A crank at a robot's shoulder pulls the tie rod that moves the elbow. Take the face where the drive bolts on as datum. The drive has a 100 mm pilot, twelve M8 screws and two 10 mm pins, all on a 139 mm circle. A bearing of 160 mm bore and 20 mm width surrounds the crank, with its inner end 24 mm from the datum. The rod's pin lies 160 mm off the shoulder axis. Its 36.04 mm shank is 51 mm long, ends 81.3 mm from the datum and is pressed in, then held by an M8 screw. The rod's centre plane is at 100 mm. Peak load is 29.6 kN along the rod, up to 65° away from square to the crank, and reversing. The hall is dusty, and 1,000 are needed yearly.

The rod pulls well outside the crank's own plane, so bending across the plate decides its thickness. Of the 29.6 kN, 26.8 kN acts along the crank, about 52 mm from the plate's middle. Beside the pin's bore the section is about 78 × 33 mm, and that gives about 110 MPa, which ductile iron bears.

Sand casting forms plate, hub and pin boss in one piece with draft. Only the seats and holes are machined. The main seats are the joint face with its pilot, the 160 mm bearing journal with a shoulder at 24 mm, and the pin's bore.

That bore is 36 mm wide and 52 mm deep. The overhung pin presses on its edge with about 100 MPa, and a shorter seat would raise this quickly. A 9 mm hole behind it takes the M8 screw. The hub's middle is cored out to about 84 mm, since the screws and pins need only the ring around it.

The part in CadQuery (millimetres):

```python
"""Parallel arm: the crank. The shoulder axis is y, and y = 0 is the rod's centre plane; the datum face lies at y = -100, and distances from it run toward +y."""

import math
import cadquery as cq


def polar(radius, angle, about=(0, 0)):
    return (about[0] + radius * math.cos(math.radians(angle)), about[1] + radius * math.sin(math.radians(angle)))


def ring(circle, count, first=0, about=(0, 0)):
    return [polar(circle / 2, first + 360 * k / count, about) for k in range(count)]


CRANK = 160
STOCK = 3
LEAD_IN = 0.5
HUB_CIRCLE = 139
MAIN_SCREWS = 12
OUTPUT_PILOT = 100
HUB_SPOTS = ring(HUB_CIRCLE, MAIN_SCREWS)
HUB_PINS = [polar(HUB_CIRCLE / 2, a) for a in (105, 255)]  # spring pins key the drive to the crank
HUB_PIN_D = 10
HUB_PIN_IN = 12
CHEEK_Y = 100
LEVER_Y = -18.7
ROD_SEAT_D = 36
ROD_SEAT = 52
ROD_SCREW_Y = -78
ROD_SCREW_CLEAR = 9
PARALLEL_ARM_JOURNAL = (160, -76)

SHOULDER_R, ROD_R = 86.5, 30.5
PARTING_Y = -58


def drafted(height):
    """The crank's outline, drawn in by 1 over the height from the parting plane."""
    rod = (-CRANK, 0)
    meets = math.degrees(math.acos((ROD_R - SHOULDER_R) / CRANK))
    return (
        cq.Workplane("XZ", origin=(0, PARTING_Y, 0))
        .moveTo(*polar(SHOULDER_R, -meets))
        .threePointArc((SHOULDER_R, 0), polar(SHOULDER_R, meets))
        .lineTo(*polar(ROD_R, meets, rod))
        .threePointArc((-CRANK - ROD_R, 0), polar(ROD_R, -meets, rod))
        .close()
        .extrude(height, taper=math.degrees(math.atan(1 / abs(height))))
    )


def revolved(at, *section):
    """A closed section of (radius, y) turned about an axis along y through at (x, z)."""
    return (
        cq.Workplane("XY", origin=(at[0], 0, at[1]))
        .polyline(section)
        .close()
        .revolve(360, (0, 0, 0), (0, 1, 0))
    )


def boss(at, *profile):
    """A profile of (radius, y) with flat ends, turned like a section."""
    return revolved(at, (0, profile[0][1]), *profile, (0, profile[-1][1]))


SHOULDER, ROD = (0, 0), (-CRANK, 0)

# casting
upper = drafted(-22).faces(">Y").edges().fillet(2)
piece = (
    drafted(11)
    .union(upper)
    .union(boss(SHOULDER, (85, -68), (83, -CHEEK_Y - STOCK)))
    .union(boss(ROD, (27, ROD_SCREW_Y - STOCK), (29.5, -58), (28.5, LEVER_Y + STOCK)))
    .cut(boss(SHOULDER, (45, -110), (42, -76), (42 - 0.6, -58), (68, -35)))
)

# journal
d, shoulder = PARALLEL_ARM_JOURNAL
piece = piece.cut(
    cq.Workplane("XZ", origin=(0, shoulder, 0)).circle(d / 2 + 20).circle(d / 2).extrude(110 + shoulder)
)

# Where the crank takes the drive.
face = -CHEEK_Y
pilot = OUTPUT_PILOT / 2
piece = piece.cut(boss(SHOULDER, (90, face - STOCK - 0.5), (90, face)))
piece = piece.cut(
    boss(SHOULDER, (pilot + LEAD_IN, face - 0.5), (pilot + LEAD_IN, face), (pilot, face + LEAD_IN), (pilot, face + 6))
)

core, depth, deep = 6.8 / 2, 21, 23.5  # M8
for at in HUB_SPOTS:
    piece = piece.cut(
        revolved(
            at,
            (0, face - 0.5),
            (4, face - 0.5),
            (4, face + depth),
            (core, face + depth),
            (core, face + deep),
            (0, face + deep + 0.6 * core),
        )
    )

pin, deep = HUB_PIN_D / 2, HUB_PIN_IN + 1
for at in HUB_PINS:
    piece = piece.cut(
        revolved(at, (0, face - 0.5), (pin, face - 0.5), (pin, face + deep), (0, face + deep + 0.6 * pin))
    )

# rod seat
seat = ROD_SEAT_D / 2
seat_y = LEVER_Y - ROD_SEAT
piece = piece.cut(boss(ROD, (40, LEVER_Y + STOCK + 0.5), (40, LEVER_Y)))
piece = piece.cut(
    boss(ROD, (seat + LEAD_IN, LEVER_Y + 0.5), (seat + LEAD_IN, LEVER_Y), (seat, LEVER_Y - LEAD_IN), (seat, seat_y))
)
screw = ROD_SCREW_CLEAR / 2
piece = piece.cut(
    revolved(ROD, (0, seat_y + 0.5), (screw, seat_y + 0.5), (screw, seat_y - 9), (0, seat_y - 9 - 0.6 * screw))
)
piece = piece.cut(boss(ROD, (8, ROD_SCREW_Y - STOCK - 0.5), (8, ROD_SCREW_Y)))

result = piece
```
